The filters of a robot vacuum hang under the lid of its dust room, in the tray that you'll design. Air comes up from below, passes the filters and leaves forward to the fan. People take the tray off to clean it.

Datum: the lid's underside, at the filters' centre; x ahead, y left, depth downward.
- Contents, from below: mesh 0.4 and foam 3 thick, both 37.6 × 86.2 mm; HEPA filter 34 × 83 × 9.6 mm, with a soft seal round it. Ribs on the lid hold the HEPA filter's top at depth 11.2.
- Two springy hooks on the lid: 8 mm wide, 1.3 thick, outer faces at y ±47.5; barbs point outward, 0.7 mm, at depth 11.3.
- Foam under the lid, 3 mm, seals the rim.
- Outlet: y ±38, depth 3.2 to 10.7, in a wall at x 22.7 that carries 3 mm of foam.
- A skirt on the lid hangs to depth 3.2, x 19.1 to 20.7.

A clogged filter sees 10 kPa. Leave as much room for dust below as you can. 50,000 a year.

The filters' stack sets the depth: the floor's underside lies at 25.7 mm, and everything below stays free for dust. The tray is a box of 41.4 × 90 mm, moulded in ABS, which is tough enough to be handled and washed.

Walls and floor are 1.5 mm thick. If the filter clogs, a wall strip 22 mm high sees at most 0.01 × 22²/2 = 2.4 N mm per millimetre, or about 6.5 MPa. The floor is a grid of eight openings, 16 × 19 mm, with 2 mm bars that carry mesh and foam but hide little of them.

The rim lies 2 mm under the lid, which squeezes the 3 mm foam by a third. The front face at x 20.7 does the same to the foam round the outlet. There the wall is cut open over the outlet's full width, and its upper edge is lowered to clear the skirt.

A sleeve on each end takes a hook. Its lower edge is at depth 11.2, just above the barb, so the tray clicks on without loose parts.

The part in CadQuery (millimetres):

```python
"""Filter tray, in the robot's coordinates: the brief's datum lies at (-99.3, -12, 61.2), and z points up, so depth is 61.2 - z."""

import math

import cadquery as cq

RIB_DRAFT, SHUT_OFF_LEAN = 0.6, 3  # the last where the halves of a mould close on each other
Z_TOP = 77
OUTLET = (-50, 26, 50.5, 58)  # y and z of the way from the filter to the fan
FILTER = (-120, -78.6, -57, 33)
Z_FILTER = 35.5
Z_RECESS = 59.2
Z_TRAY_CATCH = 50
SIDES = (1, -1)  # left, right


def prism(x0, x1, y0, y1, z0, z1, draft=0, r=0, grow=0):
    """A block that has its outline at z0 and narrows toward z1 by the draft."""
    outline = cq.Sketch().rect(abs(x1 - x0) + 2 * grow, abs(y1 - y0) + 2 * grow)
    if r:
        outline = outline.vertices().fillet(r).reset()
    return (
        cq.Workplane("XY", origin=((x0 + x1) / 2, (y0 + y1) / 2, z0))
        .placeSketch(outline)
        .extrude(z1 - z0, taper=draft)
    )


def widening(height, draft):
    """How far a drafted wall leans out over a height."""
    return height * math.tan(math.radians(draft))


def filter_notch():
    """The way out of the filter tray, and the room for the lid's skirt over it."""
    y0, y1, z0, z1 = OUTLET
    way_out = prism(
        FILTER[1] - 4, FILTER[1] + 5, y0, y1, Z_TOP, z0, SHUT_OFF_LEAN,
        grow=widening(Z_TOP - z0, SHUT_OFF_LEAN),
    )
    return way_out.union(prism(FILTER[1] - 1.7, FILTER[1] + 5, -100, 100, z1 - 0.1, Z_TOP))


x0, x1, y0, y1 = FILTER
xc, yc = (x0 + x1) / 2, (y0 + y1) / 2

tray = prism(*FILTER, Z_RECESS, Z_FILTER, RIB_DRAFT, r=2)

# sleeves for the lid's hooks
for side, y in zip(SIDES, (y1, y0)):
    sleeve = prism(xc - 5.7, xc + 5.7, y - side, y + side * 3.9, Z_RECESS, Z_TRAY_CATCH, RIB_DRAFT)
    hook_room = prism(
        xc - 4.2, xc + 4.2, y - side, y + side * 2.6, Z_RECESS, Z_TRAY_CATCH, RIB_DRAFT,
        grow=widening(Z_RECESS - Z_TRAY_CATCH, RIB_DRAFT),
    )
    tray = tray.union(sleeve.cut(hook_room))

tray = tray.cut(prism(*FILTER, Z_RECESS, Z_FILTER + 1.5, RIB_DRAFT, r=1, grow=-1.5))
tray = tray.cut(filter_notch())

windows = (
    cq.Workplane("XY", origin=(xc, yc, Z_FILTER))
    .rarray(18, 21, 2, 4)
    .rect(16, 19)
    .extrude(1.5)
    .edges("|Z")
    .fillet(1)
)
result = tray.cut(windows)
```
